- Sits on a linear motor's carriage and carries a bridge's pivot bearing and the lock that holds it straight.
- Datum: pivot axis at the carriage's top face; x to the rear, y across.
- Carriage: 111 × 56, M4 threads at x −65.5 and 32.5, y ±17.5. A 7 mm air stem rises at (32.5, 8.5).
- Bearing: 52 across, 8 high, underside at z 7, six M3 screws on a 42 circle. Only its outer ring (inside diameter 28) may touch.
- Bridge beam: 35 wide, underside at z 26. Stop it at 20° both ways, but at 14.5° where the near (−y) side turns toward −x; a notch 2.3 high in the beam passes the earlier stop.
- Lock: two jaws slide along y on an 8 mm rod at x −65.5, z 24, and open until 24.5 from the centre. A 14.2 mm cylinder passes the −y side at x −55, z 17. A 3 mm post stands at (−44, −0.5). The cylinder's housing, with a sleeve bored 15.2 mm, is screwed on from outside at y −28.5 by two M3 screws at x −65.5 and −44.5, z 12. A key must reach a jaw's set screw from the +y side at x −44, z 12.
- Loads: 26 N m of overturning, 76 N from a jaw.
- One a year.

Bearing seat, rod and stops must agree with each other, so I mill them from one block of 6061 instead of screwing walls to a plate.

The floor is 8 mm thick. A pocket 1 mm deep and 52.06 mm wide centres the bearing, and a relief inside 30 mm keeps the inner ring free. Six M3 threads have 7 mm of metal. At 26 N m the most loaded screw takes about 410 N.

Two 4 mm walls carry the guide rod, whose holes are reamed in line. Their inner faces lie at 24.5 mm, so they also stop the opening jaws.

The walls end at x −29, where the beam's flank arrives after 20°. On the near wall a nose with a slanted face reaches further, by 3.6 mm at the wall's outer face and 4.6 mm at its inner face, and stops it at 14.5°. The nose is only 28 mm high, so the beam's notch passes over it. Countersunk screws hold the floor to the carriage.

The part in build123d (millimetres):

```python
"""Cradle."""

import math
from typing import NamedTuple
from build123d import *

WAYS = {"+X": (1, 0, 0), "-X": (-1, 0, 0), "+Y": (0, 1, 0), "-Y": (0, -1, 0), "+Z": (0, 0, 1), "-Z": (0, 0, -1)}
BOTH = (-1, 1)
DRILL_POINT = 140
LEAD_IN = 0.3
PRESS = 0.025


class Thread(NamedTuple):
    d: float
    pitch: float
    core: float  # tap drill


M2 = Thread(2, 0.4, 1.6)
M3 = Thread(3, 0.5, 2.5)
M4 = Thread(4, 0.7, 3.3)
M5 = Thread(5, 0.8, 4.2)
CLEAR = {M2: 2.4, M3: 3.4, M4: 4.5, M5: 5.5}
SINK = {M3: 6.72, M4: 8.96}  # ISO 10642 heads


class Holes(NamedTuple):
    """Like holes, drilled from one side of a piece."""
    name: str
    face: str
    at: list  # their mouths
    size: object  # a diameter or a Thread
    depth: float  # at the full diameter
    tapped: float = 0  # depth of a thread that ends before the hole does
    through: bool = False
    reamed: bool = False
    sink: float = 0  # 90 degree countersink, across
    seat: tuple = ()  # counterbore: across, deep


def pitch_circle(d, count, start=0):
    angles = [math.radians(start + 360 * k / count) for k in range(count)]
    return [(d / 2 * math.cos(a), d / 2 * math.sin(a)) for a in angles]


PIVOT_SWING = 20
STEER_STOP = 14.5  # the earlier stop, where the beam's -y side turns toward -x
FORCER_X = (-72, 39)
FORCER_TOP = 78
FORCER_MIDDLE = sum(FORCER_X) / 2
FORCER_ENDS, FORCER_SCREW_Y = [FORCER_MIDDLE + s * 49 for s in BOTH], 17.5
FORCER_SCREWS = [(x, s * FORCER_SCREW_Y) for x in FORCER_ENDS for s in BOTH]
TEE_AT = (FORCER_ENDS[1], 8.5)
TEE_STEM = 7
TEE_WAY = TEE_STEM + 0.4
CRADLE_X, CRADLE_HALF, CRADLE_FLOOR, WALL_T, WALL_H, WALL_CORNER, BEAM_HALF = (-71.5, 38.5), 28.5, 8, 4, 34, 4, 17.5


def beam_flank(swing, y):
    """The x of the beam's flank at y from the pivot, when it has swung so far that way."""
    return -(BEAM_HALF + y * math.sin(math.radians(swing))) / math.cos(math.radians(swing))


WALL_END, STOP_NOSE_H = beam_flank(PIVOT_SWING, CRADLE_HALF), 28
STOP_NOSE = [(WALL_END, -CRADLE_HALF), *[(beam_flank(STEER_STOP, y), -y) for y in (CRADLE_HALF, CRADLE_HALF - WALL_T)], (WALL_END, WALL_T - CRADLE_HALF)]
LOCK_X = -55
LOCK_Z = 95
GUIDE_ROD = (-65.5, 7)
GUIDE_D = 8
JAW_GAP = 4
LOCK_POST = (3, 12)
LOCK_POST_X = -44
LOCK_SCREW_Z = -5
LOCK_POST_Y = (LOCK_POST[0] - JAW_GAP) / 2
BARREL_D = 14.2
LOCK_SLEEVE_BORE = BARREL_D + 1
HOUSING_SCREWS = [(s * 10.5, -5) for s in BOTH]
RING_Z = 85
RING_D = 52
RING_SHOULDERS = (23, 30)
RING_SCREWS = pitch_circle(42, 6, 30)
RING_POCKET, RING_FLOOR, RING_RELIEF = RING_D + 0.06, RING_Z - FORCER_TOP, 0.5
PIVOT_AND_LOCK_HOLES = [
    Holes("Ring screws", "+Z", [(x, y, RING_FLOOR) for x, y in RING_SCREWS], M3, RING_FLOOR, through=True),
    Holes("Lock post", "+Z", [(LOCK_POST_X, LOCK_POST_Y, CRADLE_FLOOR)], LOCK_POST[0] - PRESS, CRADLE_FLOOR, through=True, reamed=True),
    Holes("Barrel way", "-Y", [(LOCK_X, -CRADLE_HALF, LOCK_Z - FORCER_TOP)], LOCK_SLEEVE_BORE + 0.3, WALL_T, through=True),
    Holes("Housing screws", "-Y", [(LOCK_X + x, -CRADLE_HALF, LOCK_Z - FORCER_TOP + z) for x, z in HOUSING_SCREWS], M3, WALL_T, through=True),
    Holes("Guide rod", "-Y", [(GUIDE_ROD[0], -CRADLE_HALF, LOCK_Z - FORCER_TOP + GUIDE_ROD[1])], GUIDE_D - PRESS, 2 * CRADLE_HALF, through=True, reamed=True),
    Holes("Key way to the lock screw", "+Y", [(LOCK_POST_X, CRADLE_HALF, LOCK_Z - FORCER_TOP + LOCK_SCREW_Z)], 4, WALL_T, through=True)]
CRADLE_HOLES = [Holes("Forcer screws", "+Z", [(x, y, CRADLE_FLOOR) for x, y in FORCER_SCREWS], CLEAR[M4], CRADLE_FLOOR, through=True, sink=SINK[M4]),
                Holes("Air stem", "+Z", [(*TEE_AT, CRADLE_FLOOR)], TEE_WAY, CRADLE_FLOOR, through=True), *PIVOT_AND_LOCK_HOLES]


def outline(points, plane=Plane.XY):
    """A closed sketch through points; a third number is the radius of the arc that arrives there (clockwise if positive)."""
    with BuildSketch(plane) as sketch:
        with BuildLine():
            for a, b in zip(points, points[1:] + points[:1]):
                RadiusArc(a[:2], b[:2], b[2]) if len(b) > 2 else Line(a[:2], b[:2])
        make_face()
    return sketch.sketch


def turn(points, bore=0.0, mode=Mode.ADD):
    """Revolves a run of (radius, z) about z, closed along the bore."""
    ends = [(bore / 2, p[1]) for p in (points[-1], points[0]) if p[0] != bore / 2]
    revolve(outline(points + ends, Plane.XZ), Axis.Z, mode=mode)


def span(size):
    return size if isinstance(size, tuple) else (-size / 2, size / 2)


def bar(x, y, z, mode=Mode.ADD):
    """A box; each way is (from, to), or a size about the origin."""
    x, y, z = span(x), span(y), span(z)
    with Locations((sum(x) / 2, sum(y) / 2, sum(z) / 2)):
        Box(abs(x[1] - x[0]), abs(y[1] - y[0]), abs(z[1] - z[0]), mode=mode)


def on(point, face="+Z", x=None):
    """A place whose z stands out of a face."""
    return Plane(point, x_dir=WAYS.get(x, x), z_dir=WAYS[face]).location


def hole_shape(row):
    """One hole of a row, going down from z = 0."""
    thread = isinstance(row.size, Thread)
    r, core = (row.size.d / 2, row.size.core / 2) if thread else (row.size / 2, row.size / 2)
    if row.seat:
        points = [(row.seat[0] / 2, 0), (row.seat[0] / 2, -row.seat[1]), (r, -row.seat[1])]
    elif row.sink:
        points = [(row.sink / 2, 0), (r, r - row.sink / 2)]
    else:
        points = [(r + LEAD_IN, 0), (r, -LEAD_IN)] if row.reamed else [(r, 0)]
    points += [(r, -row.tapped), (core, -row.tapped), (core, -row.depth)] if row.tapped else [(r, -row.depth)]
    if not row.through:
        points.append((0, -row.depth - core / math.tan(math.radians(DRILL_POINT / 2))))
    with BuildPart() as hole:
        turn(points)
    return hole.part


def drill(rows):
    for row in rows:
        shape = hole_shape(row)
        with Locations(*[on(p, row.face) for p in row.at]):
            add(shape, mode=Mode.SUBTRACT)


def cradle_body(tail_end, underside):
    """The floor with the ring's seat, the two walls and the steering nose."""
    with BuildPart() as body:
        bar((CRADLE_X[0], tail_end), 2 * CRADLE_HALF, (underside, CRADLE_FLOOR))
        for s in BOTH:
            bar((CRADLE_X[0], WALL_END), (s * (CRADLE_HALF - WALL_T), s * CRADLE_HALF), (CRADLE_FLOOR, WALL_H))
        fillet(body.edges().filter_by(Axis.Y).group_by(Axis.Z)[-1].group_by(Axis.X)[0], WALL_CORNER)
        extrude(outline(STOP_NOSE, Plane.XY.offset(CRADLE_FLOOR)), STOP_NOSE_H - CRADLE_FLOOR, dir=(0, 0, 1))
        turn([(RING_SHOULDERS[1] / 2, RING_FLOOR - RING_RELIEF), (RING_SHOULDERS[1] / 2, RING_FLOOR), (RING_POCKET / 2, RING_FLOOR),
              (RING_POCKET / 2, CRADLE_FLOOR - LEAD_IN), (RING_POCKET / 2 + LEAD_IN, CRADLE_FLOOR)], mode=Mode.SUBTRACT)
    return body.part


with BuildPart() as cradle:
    add(cradle_body(CRADLE_X[1], 0))
    drill(CRADLE_HOLES)

result = cradle.part
```
